The antenna of a wooden model rover ends in a flat hexagon. A raised centre on top of it should make it look like a dish.

- The hexagon below is 14 mm across its corners and 2 mm thick.
- A 2 mm beech peg, 4 mm long, stands in its middle, flush with the underside. It alone holds the raised centre, and should end flush on top.
- A rim of the lower hexagon must stay visible all round.
- The antenna is tilted by hand, and its joint holds as little as 4 N mm, so keep the weight down.
- No glue, indoor use.
- One per rover: 30,000 a year.

The peg stands 2 mm proud, so a 2 mm plate ends flush with it, and plywood matches the hexagon below. The laser cuts it in seconds from the gaps between larger pieces.

I repeat the hexagon at 9.6 mm across the corners. With the sides lined up by eye, that leaves an even rim of 1.9 mm, which gives the stepped look of a dish. The piece weighs about 0.06 g (60 mm² × 2 mm at 0.5 g/cm³), nothing that the joint would notice.

One peg has to stop it from falling off and from turning. The hole is 1.98 mm, with three nibs that crush 0.13 mm into the peg. The peg's end shows in the middle, as the laser can't cut a blind hole; here it passes for the antenna's feed.

The model, in CadQuery:

```python
"""Antenna dish."""

import math
import cadquery as cq

T = 2  # basswood ply
NIB_WIDTH = 0.8
PEG = 2
SEAT_GRIP, SEAT_NIBS, SEAT_BITE = 0.02, (0, 120, 240), 0.13  # a round seat is this much under size, and its nibs crush so deep

DISH_CAP_R = 4.8


def pin_seat_nibs(diameter, nibs=SEAT_NIBS):
    """The nibs of a round hole that crush on a pin, peg or shaft."""
    r = diameter / 2 - SEAT_BITE + NIB_WIDTH / 2
    places = [(r * math.cos(math.radians(a)), r * math.sin(math.radians(a))) for a in nibs]
    return cq.Workplane("XY").pushPoints(places).circle(NIB_WIDTH / 2).extrude(T)


piece = (
    cq.Workplane("XY")
    .polygon(6, 2 * DISH_CAP_R)
    .circle((PEG - SEAT_GRIP) / 2)
    .extrude(T)
    .union(pin_seat_nibs(PEG))
)

result = piece
```
